- Carries a small overview camera above a robot's rear deck.
- Lower end: glued into a round socket with a 12.1 mm bore, 11 mm deep. The socket's floor is 383 mm above the ground.
- Upper end: glued into the camera head's socket, also 12.1 mm bore, 8 mm deep. The camera's axis is 12.5 mm above that socket's floor.
- The camera should look out from 700 to 800 mm above the ground.
- A 2.5 mm camera cable must run down out of the weather.
- Head and camera weigh about 0.1 kg. Allow for a 20 g jolt sideways, or 20 N at the head.
- Outdoors, in rain and mud. 40 needed a year.

A plain tube does all of this: it fills both sockets and hides the cable. I saw it from 6061-T6 stock, 12 mm outside with a 1.5 mm wall, and anodise it. The 12.1 mm sockets leave 0.05 mm all round for adhesive, so the ends need no machining.

The 9 mm bore passes the 2.5 mm cable freely.

At 374 mm long it puts the camera at 383 + 374 + 12.5 = 769.5 mm, inside the range asked for. The jolt bends it most where it leaves the lower socket: 20 N × 375 mm = 7.5 N·m. With a section modulus of 116 mm³ that is 65 MPa, well below the alloy's yield point of about 240 MPa.

The part in build123d (millimetres):

```python
"""Mast tube, drawn lying down: X runs up the mast, and X = 0 is its lower end."""

from build123d import *

MAST_L = 374
MAST_D = 12
d = MAST_D
wall = 1.5
length = MAST_L

with BuildPart() as part:
    with BuildSketch(Plane.YZ):
        Circle(d / 2)
        Circle(d / 2 - wall, mode=Mode.SUBTRACT)
    extrude(amount=length)

result = part.part
```
